A levelling castor carries each corner of a welding table. This part joins the castor to the threaded stem above it.

- Castor: top plate 90 square, with four M8 bolts on a 70 mm square. It needs a flat face.
- Stem: 30 mm in diameter and upright on the castor's centre, with a spigot 24 in diameter and 5 long at its lower end.
- To set the height, the stem is turned by hand by means of this part.
- Load: 3.5 kN on a wheel that trails 46 mm behind the stem's axis, in any direction.
- Concrete floor, grinding dust.
- Quantity: 1,200 a year.

The trailing wheel decides the thickness. It bends the joint with 3,540 x 46 = 163 Nm. The load pushes up almost wholly on the wheel's side, so the plate bends most beside the stem, 15 mm from its axis, with up to 3,540 x (46 − 15) = 110 Nm. There an 8 mm plate has 90 x 8² / 6 = 960 mm³, which gives about 114 MPa. S235 allows 141 at 0.6 of yield. A 6 mm plate would reach 203.

The plate is laser-cut to 90 square, like the castor's top, and its corners give a grip for turning the stem. Four 9 mm holes take the M8 bolts.

The centre hole is 25 for the 24 spigot. The spigot fills only 5 of the 8 mm, so a weld from below has a 3 mm recess and the castor still meets a flat face.

CAD program (CadQuery, mm):

```python
"""Castor plate."""

import cadquery as cq

CLEAR_M8 = 9
WELD_PLAY = 1
FLANGE_RADIUS = 8
CASTOR_PLATE_THICK = 8
STEM_SPIGOT = 24
CASTOR_PLATE = 90
CASTOR_HOLES = 70

result = (
    cq.Workplane("XY")
    .box(CASTOR_PLATE, CASTOR_PLATE, CASTOR_PLATE_THICK, centered=(True, True, False))
    .edges("|Z")
    .fillet(FLANGE_RADIUS)
    .faces(">Z")
    .workplane(origin=(0, 0, CASTOR_PLATE_THICK))
    .hole(STEM_SPIGOT + WELD_PLAY)
    .faces(">Z")
    .workplane(origin=(0, 0, CASTOR_PLATE_THICK))
    .rarray(CASTOR_HOLES, CASTOR_HOLES, 2, 2)
    .hole(CLEAR_M8)
)
```
